This body tilts ±135° between a robot wrist's prongs, 75 mm apart, and carries the tool drive. Datum: where tilt and tool axes cross.

- Tilt reducer, one side: output face at 20.5 mm, 35 mm spigot, eight M5 threads on a 47 mm circle from 22.5°, 5 mm dowel at radius 23.5 opposite the tool; case 70 mm across. Peak 51 N m.
- Trunnion, other side: face at 35 mm, 35 mm pilot, eight M3 on a 43 mm circle.
- Tool reducer, ahead: 62 mm across, its stack from 46 to 72 mm, eight M3 on a 55 mm circle.
- Two greased mitre gears, 32 mm across, mesh at the datum.
- A 6 mm zeroing pin enters from the trunnion side, 41.5 mm ahead.
- Tool flange, 74 mm across, its rim from 77 mm: a 6 mm key zeroes it in notches at the top of both parts, from 32.5 mm off the tool axis.

The fork's rear wall is 75 mm behind the datum, receding to 83 mm at 25 mm off centre. Payload is 6 kg, 189 mm ahead. 500 a year.

Two crossing bores in a closed, light body suit a sand casting in A356 round an angled core, with the seats milled.

The sides are faced 70 mm apart, which leaves 2.5 mm to each prong and 4 mm of wall beside the 62 mm reducer bore. One 35 mm bore, cut from the trunnion side, centres both the trunnion and the tilt output, so the two supports share an axis. The gear room is 34 mm across, about 1 mm clear of the gears all round.

Only six of the eight M5 threads can be used; the tool drive lies in front of the other two. Six screws at about 7 kN hold 6 × 7,000 × 0.12 × 0.0235 = 118 N m by friction, against 51. Their heads sit 32 mm from the output face, giving long screws. The dowel has a radial slot, so it clocks the output without fighting the spigot. Two M8 × 1 ports let grease in at the top and out behind.

The part in CadQuery (millimetres):

```python
"""Tilt housing."""

from math import acos, cos, degrees, radians, sin, tan
import cadquery as cq

DRAFT = 1.5
LEAD = 0.5  # lead-in chamfers
PLUG_PITCH = {8: 1}
ZERO_KEY = 6  # the gauge key or pin by which an axis is zeroed
PITCH = {3: 0.5}
CLEAR = {5: 5.5}
HEAD = {5: (8.5, 4)}  # ISO 4762: head, key
FORK_H = 44
J5_CASE_Y = 50
J5_ZERO_PIN = (41.5, 0)
TILT_W, TILT_R, NOSE_X = 35, 42, 72
TILT_RIB = (-6, 38, 16)  # from and to along J6, width
TILT_BORE, J6_SEAT = 35, 46
FLANGE_D = 74
TRUNNION_SCREWS = (43, 8)
J5_CASE_D, J5_OUTPUT_END, J5_OUTPUT_SCREWS = 70, 29.5, (47, 8, 22.5)
J6_CASE_D, J6_CASE_SCREWS = 62, (55, 8, 22.5)
J5_DOWEL_R = 23.5
DOWEL_LENGTHS = {5: (12, 6)}  # in all, and in the reducer
DOWEL_SLOTS = {5: (5.02, 6)}  # width (F7) and length


def side(y):
    """The plane across Y that faces -Y; its own x and y are X and Z."""
    return cq.Workplane("XZ", origin=(0, y, 0))


def far_side(y, x=0):
    """The plane across Y that faces +Y; its own x and y are X and -Z."""
    return cq.Workplane(cq.Plane((x, y, 0), (1, 0, 0), (0, 1, 0)))


def front(x):
    """Faces +X; its own x and y are Y and Z."""
    return cq.Workplane("YZ", origin=(x, 0, 0))


def polar(r, angle, at=(0, 0)):
    return at[0] + r * cos(radians(angle)), at[1] + r * sin(radians(angle))


def ring(circle, count, start=0):
    return [polar(circle / 2, start + 360 * k / count) for k in range(count)]


def drill_point(d):
    return d / 2 / tan(radians(59))


def sunk(plane, points, profile):
    """A profile of (r, z) revolved about the plane's normal at each point."""
    tool = cq.Workplane("XZ").polyline(profile).close().revolve(360, (0, 0, 0), (0, 1, 0)).val()
    return plane.pushPoints(points).eachpoint(lambda loc: tool.moved(loc), True)


def seat(plane, d, depth):
    """A bore with a flat floor and a lead-in. It is H7."""
    r = d / 2
    return sunk(plane, [(0, 0)], [(0, -depth), (r, -depth), (r, -LEAD), (r + LEAD, 0), (r, 0), (r, 1), (0, 1)])


def tapped(plane, d, pitch, depth, points, above=1, drilled=0):
    """Threaded holes, drilled three pitches past the thread if not told otherwise."""
    core = round(d - pitch + 0.01, 1)
    deep = drilled or depth + 3 * pitch
    return sunk(plane, points, [(0, -deep - drill_point(core)), (core / 2, -deep), (core / 2, -depth),
                                (d / 2, -depth), (d / 2, above), (0, above)])


def reamed(plane, d, depth, points):
    r, core, deep = d / 2, d / 2 - 0.1, depth + 1
    return sunk(plane, points, [(0, -deep - drill_point(2 * core)), (core, -deep), (core, -depth),
                                (r, -depth), (r, 1), (0, 1)])


J5_OUTPUT_Y = J5_CASE_Y - J5_OUTPUT_END
J5_SCREWS, J5_SCREW_SEAT_Y = ring(*J5_OUTPUT_SCREWS)[1:-1], J5_OUTPUT_Y - 32  # the J6 shaft lies before the other two

# nose, with flats for the trunnion and the reducer
nose = [(-8, 0), (-6, TILT_R - 5), (0, TILT_R), (56, TILT_R), (NOSE_X + 5, 34), (NOSE_X + 5, 0)]
housing = (
    cq.Workplane("XY")
    .polyline(nose)
    .close()
    .revolve(360, (0, 0, 0), (1, 0, 0))
    .intersect(cq.Workplane("XY", origin=(-50, 0, 0)).box(NOSE_X + 50, 2 * TILT_W, 100, centered=(False, True, True)))
)

# two circles and their tangents, with draft to both sides of the parting plane
a, ra, b, rb = (0, 0), 33, (30, 0), 22
turn = degrees(acos((ra - rb) / (b[0] - a[0])))
trunnion = (
    side(0)
    .moveTo(*polar(ra, turn, a))
    .threePointArc(polar(ra, 180, a), polar(ra, -turn, a))
    .lineTo(*polar(rb, -turn, b))
    .threePointArc(polar(rb, 0, b), polar(rb, turn, b))
    .close()
    .extrude(TILT_W, taper=DRAFT)
)
housing = housing.union(trunnion.mirror("XZ", union=True))

# rib underneath
rib_bottom, rib_top = -FORK_H - 1, -25
rib = (
    cq.Workplane("XZ", origin=((TILT_RIB[0] + TILT_RIB[1]) / 2, 0, (rib_bottom + rib_top) / 2))
    .placeSketch(cq.Sketch().rect(TILT_RIB[1] - TILT_RIB[0], rib_top - rib_bottom).vertices().fillet(2))
    .extrude(TILT_RIB[2] / 2, taper=DRAFT)
    .faces("<Y")
    .edges()
    .fillet(1)
)
housing = housing.union(rib.mirror("XZ", union=True))

# J6 reducer seat, gear room and J6 reducer screws
housing = (
    housing
    .cut(seat(front(NOSE_X), J6_CASE_D, NOSE_X - J6_SEAT))
    .copyWorkplane(front(J6_SEAT))
    .circle((TILT_BORE - 1) / 2)
    .cutBlind(-(J6_SEAT - 4))
    .cut(tapped(front(J6_SEAT), 3, PITCH[3], 7, ring(*J6_CASE_SCREWS)))
)

# zero notch: a gauge key enters it when the axis is at its zero
zero_notch = (
    cq.Workplane("YZ", origin=(NOSE_X - 4, 0, FLANGE_D / 2 - 4.5 + 7))
    .rect(ZERO_KEY, 14)
    .extrude(5)
    .edges("|X")
    .fillet(2)
)
housing = housing.cut(zero_notch)

# pilot of trunnion and J5 output, trunnion screws, zero pin hole
housing = (
    housing
    .cut(seat(side(-TILT_W), TILT_BORE, TILT_W + J5_OUTPUT_Y + 1))
    .cut(tapped(side(-TILT_W), 3, PITCH[3], 8, ring(*TRUNNION_SCREWS)))
    .cut(reamed(side(-TILT_W), ZERO_KEY, 6, [J5_ZERO_PIN]))
)

# J5 output face, J5 output screws with their counterbores
housing = (
    housing
    .copyWorkplane(far_side(TILT_W))
    .circle((J5_CASE_D + 2) / 2)
    .cutBlind(-(TILT_W - J5_OUTPUT_Y))
    .copyWorkplane(side(-TILT_W))
    .pushPoints(J5_SCREWS)
    .cboreHole(CLEAR[5], HEAD[5][0] + 1, TILT_W + J5_SCREW_SEAT_Y)
)

# J5 dowel slot: the pilot alone centres the output, and the dowel only clocks it
slot_width, slot_length = DOWEL_SLOTS[5]
dowel_length, dowel_held = DOWEL_LENGTHS[5]
housing = (
    housing
    .copyWorkplane(far_side(J5_OUTPUT_Y, -J5_DOWEL_R))
    .slot2D(slot_length, slot_width)
    .cutBlind(-(dowel_length - dowel_held + 0.5))
)

# grease ports, with the fine thread of a grease plug
top_port = cq.Workplane("XY", origin=(24, 0, TILT_R - 0.5))
rear_port = cq.Workplane(cq.Plane((-32, 4, 0), (0, 1, 0), (-1, 0, 0)))
for port, deep in ((top_port, 27), (rear_port, 17)):
    housing = housing.cut(tapped(port, 8, PLUG_PITCH[8], 10, [(0, 0)], above=2, drilled=deep))

result = housing
```
